This is the left side arm of a metal spectacle frame, from the hinge to behind the ear.

Work from the hinge axis, 66.4 mm left of the frame's middle. The arm starts there, pointing 9.5° outward, its outer face 3.2 mm outside the axis. Its front end butts on a 3 mm high end piece, which stops it when open. A hinge half is silver-brazed inside it from 1.5 to 6 mm behind the axis. The ear top is about 86 mm behind the axis, and the head is 150 mm wide.

A stock plastic tip, 69 mm long with a 1.5 mm bore, covers the rear end and must stay on without glue. In wear the head pushes the end outward with up to 1 N; careless removal gives 2 N, and the arm must spring back. Plan for 60,000 left arms a year.

The arm is the spring that grips the head, so it is 301 spring steel strip, 1 mm thick, stamped and then bowed.

It is 3 mm high at the butt, matching the end piece, and tapers to 1.2 mm where the tip begins, 72.5 mm back. The taper follows the falling moment: at 1 N the strip sees about 250 MPa behind the hinge half and 275 MPa at the tip's mouth. At 2 N that doubles, which hard 301 stands and soft stainless would not. The braze softens the strip beside it, though: full-hard 301 yields at about 965 MPa, and a little over half of that must be left behind the hinge half to bear 500 MPa. So the joint is heated by induction, in seconds, and the first brazed arms must be loaded with 2 N to see that they spring back.

From there it runs on as a core, 1 × 1.2 mm, to 137 mm. Its diagonal is 1.56 mm, so the corners bite in the 1.5 mm bore and hold the warmed tip.

Seen from above, two bends of 17° and 18° bring the end inward, so that the head has to spread it. From the side it turns down 42°, starting at 87 mm, to hook behind the ear.

The part in FreeCAD (millimetres):

```python
"""Left temple. The hinge axis is z, with its origin at mid height; y runs along the start of the arm, 9.5 degrees outward from the frame's straight back."""

import math
import FreeCAD as App
import Part
from FreeCAD import Vector

END_HIGH = 3
HINGE_IN = 3.2
TEMPLE_THICK, TEMPLE_CUTS, DIP = 1, 36, 3.5
BOW = [6, (200, 17), 28, (45, 18), 30]  # from above: straights, and (radius, sweep) of the bends
DROP = [87, (38, -42), 27.5]  # from the side
CORE, CORE_END = 1.2, 137  # the core is flat instead of round, and its corners bite in the tip's bore
TIP_START = 72.5


def run(start, heading, steps, along):
    """Straights (a length) and arcs (radius, sweep to the left), each tangent to the last:
    the point and the heading (in radians) so far along them."""
    x, y = start
    for step in steps:
        if isinstance(step, tuple):
            radius, sweep = step
            length = min(along, radius * math.radians(abs(sweep)))
            turn = math.copysign(length / radius, sweep)
            chord = 2 * radius * math.sin(abs(turn) / 2)
        else:
            length = chord = min(along, step)
            turn = 0
        x += chord * math.cos(heading + turn / 2)
        y += chord * math.sin(heading + turn / 2)
        heading += turn
        along -= length
    return x, y, heading


TEMPLE_X = HINGE_IN - TEMPLE_THICK / 2


def temple_plane(along):
    """The cut across the temple so far from its butt: x outward, z to the back."""
    flat, z, slope = run((0, 0), math.radians(-DIP), DROP, along)
    x, y, ahead = run((TEMPLE_X, 0), math.pi / 2, BOW, flat)
    outward = Vector(math.sin(ahead), -math.cos(ahead), 0)
    back = Vector(
        math.cos(ahead) * math.cos(slope),
        math.sin(ahead) * math.cos(slope),
        math.sin(slope),
    )
    return App.Placement(Vector(x, y, z), App.Rotation(outward, back.cross(outward), back))


def rectangle(plane, wide, high):
    """A rectangular wire centred on the plane's origin."""
    x, y = wide / 2, high / 2
    corners = [(-x, -y), (x, -y), (x, y), (-x, y), (-x, -y)]
    return Part.makePolygon([plane.multVec(Vector(u, v, 0)) for u, v in corners])


def make_temple():
    """A tapering strip that runs on as the core of the tip; its butt is the stop of the hinge."""
    butt = App.Placement(
        Vector(TEMPLE_X, 0, 0),
        App.Rotation(Vector(1, 0, 0), Vector(0, 0, -1), Vector(0, 1, 0)),
    )
    sections = [rectangle(butt, TEMPLE_THICK, END_HIGH)]
    for k in range(TEMPLE_CUTS):
        along = CORE_END * (k + 1) / TEMPLE_CUTS
        high = max(END_HIGH - (END_HIGH - CORE) * along / TIP_START, CORE)
        sections.append(rectangle(temple_plane(along), TEMPLE_THICK, high))
    return Part.makeLoft(sections, True, False, False, 8)


result = make_temple()
Part.show(result)
```
